A quadcopter's front motor sits on the end of this arm. Datum: motor axis, x outward along the arm, mm.

- Motor: four M3 screws on a 16 or 19 mm circle, 7 mm opening in the middle, 20 N upward.
- Root: gripped between flat plates that reach out to x −112; their spacing follows the arm, up to 8 mm. M3 screws pass at (−131.2, 0.9) and (−117.5, 1.3).
- An M3 screw at (−112.5, −7.1) stays in place while the arm slides in and out lengthwise.
- The twin arm lies beyond a plane crossing the arm's axis at x −136, at 55° to it. A rear arm lies beyond a second plane, square to the first, meeting it at (−138.9, 4.0).
- A brace's M3 screw comes from above at (−36.6, 4.3) and finds its thread here.
- One part serves left and right.
- Wires lie along it: insulating.
- 1,200 a year.

Wires rule out a conducting sheet, so I rout the arm from 6 mm phenolic laminate with the fibres along the shank. The shank tapers from 12 mm at the root to 10 mm at the motor.

The root swells to a 7.5 mm radius round the outer screw, to win back what the hole removes. There 10.9 mm of width carries 20 × 117.5 N mm, which is 36 MPa. The weak side is stiffness: at 8 GPa the motor rises about 5.7 mm at full thrust.

A fork 3.4 mm wide, open toward the root, passes the screw that stays. Two square faces butt against the neighbouring arms. Slots in the pad cover both motor circles. The brace's lug has a 4.2 mm seat for a press nut, which can go in from either face. With 0.5 mm chamfers on both faces, the arm turns over to fit the other side.

The model, in CadQuery:

```python
"""Front arm, built about the motor's axis with x outward along the arm.
The places of motor, screws and butt faces are given in the aircraft's plan, from midway between its four motors, nose toward -y; ArmAxes turns them into the arm's own axes."""

import math
import cadquery as cq

arm_t = 6
arm_chamfer = 0.5
lead_in = 0.3  # where a screw enters a hole
m3_hole = 3.2
nut_seat = 4.2
motor_x, motor_y = 111.5, 96.5
front_angle = -35
stack_y = -22.5  # centre of the board stack
board_large = 30.5
bar_x, bar_y, bar_pitch = 84, -5, 67
front_stack = (board_large / 2, stack_y - board_large / 2)
front_bolt = (bar_x, bar_y - bar_pitch)
front_root = (4.5, -20.5)
front_outer = (16, -28)
butt_y, butt_w, butt_gap = -13.5, 5.5, 0.1  # where the four roots meet
motor_circles = (16, 19)  # standard 16 x 16 and 19 x 19 motor bases, across opposite holes
motor_relief = 7
lobe, lobe_r = 6.7, 3.6
tip_reach, tip_r = 19, 3
neck_at, neck_w, neck_r = -16, 10, 6
pad_waist, pad_waist_r = 18.6, 6
shank_end = 20  # from the aircraft's middle line to where the shank runs in between the plates
front_root_w = 12
front_swell = 7.5
fork_w, fork_reach, prong_r = 3.4, 2.5, 1  # open round the stack screw, which guides the arm in and stays when the arm is changed
eye_r, eye_blend = 4.4, 3  # round the brace bolts; a broaching nut needs 4.4 to the edge
tip_window = [(9.5, 0, 1.5), (10.8, -1.7, 1.5), (15.2, 0, 1.3), (10.8, 1.7, 1.5)]


def outline(turns):
    """A closed wire of arcs (x, y, radius) and their tangents, anticlockwise; hollow arcs have a negative radius."""
    runs = []
    for (x0, y0, r0), (x1, y1, r1) in zip(turns, turns[1:] + turns[:1]):
        heading = math.atan2(y1 - y0, x1 - x0) - math.asin((r1 - r0) / math.hypot(x1 - x0, y1 - y0))
        out_x, out_y = math.sin(heading), -math.cos(heading)
        runs.append(((x0 + out_x * r0, y0 + out_y * r0), (x1 + out_x * r1, y1 + out_y * r1)))
    path = cq.Workplane("XY").moveTo(*runs[0][0])
    for (_, end), (following, _) in zip(runs, runs[1:] + runs[:1]):
        path = path.lineTo(*end).tangentArcPoint(following, relative=False)
    return path.close()


class ArmAxes:
    """An arm's own axes: the origin on the motor's axis, x outward along the shank."""

    def __init__(self, y, angle):
        turn = math.radians(angle)
        self.plane = cq.Plane(origin=(motor_x, y, 0), xDir=(math.cos(turn), math.sin(turn), 0), normal=(0, 0, 1))
        self.shank = (shank_end - motor_x) / math.cos(turn)

    def __call__(self, point):
        local = self.plane.toLocalCoords(cq.Vector(*point))
        return local.x, local.y

    def fork(self, screw):
        """The turns of a fork round that screw, open toward the root."""
        x, y = self(screw)
        return [(x, y, -fork_w / 2), (x - fork_reach, y - fork_w / 2 - prong_r, prong_r), (x, y, fork_w / 2 + 2 * prong_r)]


front = ArmAxes(-motor_y, front_angle)
butt_x = butt_gap / 2 + 1  # centres of the R1 corners at the butt faces
butt_front = butt_y - butt_x


def arm(axes, root, bolt, screws):
    """Shank, spear-shaped motor pad and brace lug; root: the turns between the plates.
    The rim is chamfered on both faces, with a lead-in at each screw hole. Seats of press nuts stay square."""
    flank = [(neck_at, -neck_w / 2 - neck_r, -neck_r), (-lobe, -lobe, lobe_r), (0, -pad_waist / 2 - pad_waist_r, -pad_waist_r), (lobe, -lobe, lobe_r)]
    pad = flank + [(tip_reach - tip_r, 0, tip_r)] + [(x, -y, r) for x, y, r in reversed(flank)]
    eye = axes(bolt)
    eye_middle = cq.Vector(*eye, arm_t / 2)

    body = (
        outline(pad + root)
        .extrude(arm_t)
        .union(cq.Workplane("XY").moveTo(*eye).circle(eye_r).extrude(arm_t))
        .edges("|Z")
        .filter(lambda e: (e.Center() - eye_middle).Length < eye_r + 0.01)
        .fillet(eye_blend)
        .faces("|Z")
        .edges()
        .chamfer(arm_chamfer)
    )

    # screw holes
    body = (
        body.pushPoints([axes(screw) for screw in screws])
        .circle(m3_hole / 2)
        .cutBlind(arm_t)
        .faces("|Z")
        .edges()
        .filter(lambda e: e.IsClosed())
        .chamfer(lead_in)
    )

    # nut seat, motor relief and motor slots
    slot_length = (motor_circles[1] - motor_circles[0]) / 2 + m3_hole
    return (
        body.pushPoints([eye])
        .circle(nut_seat / 2)
        .cutBlind(arm_t)
        .pushPoints([(0, 0)])
        .circle(motor_relief / 2)
        .cutBlind(arm_t)
        .polarArray(sum(motor_circles) / 4, 45, 360, 4)
        .slot2D(slot_length, m3_hole)
        .cutBlind(arm_t)
        .cut(outline(tip_window).extrude(arm_t))
    )


root = [(front.shank + 4, front_root_w / 2 + 6, -6), (*front(front_outer), front_swell), (*front((butt_w, butt_front)), 1), (*front((butt_x, butt_front)), 1),
        (*front((butt_x, -24)), 1), *front.fork(front_stack), (front.shank + 7, -front_root_w / 2 - 3, -3)]

result = arm(front, root, front_bolt, [front_root, front_outer])
```
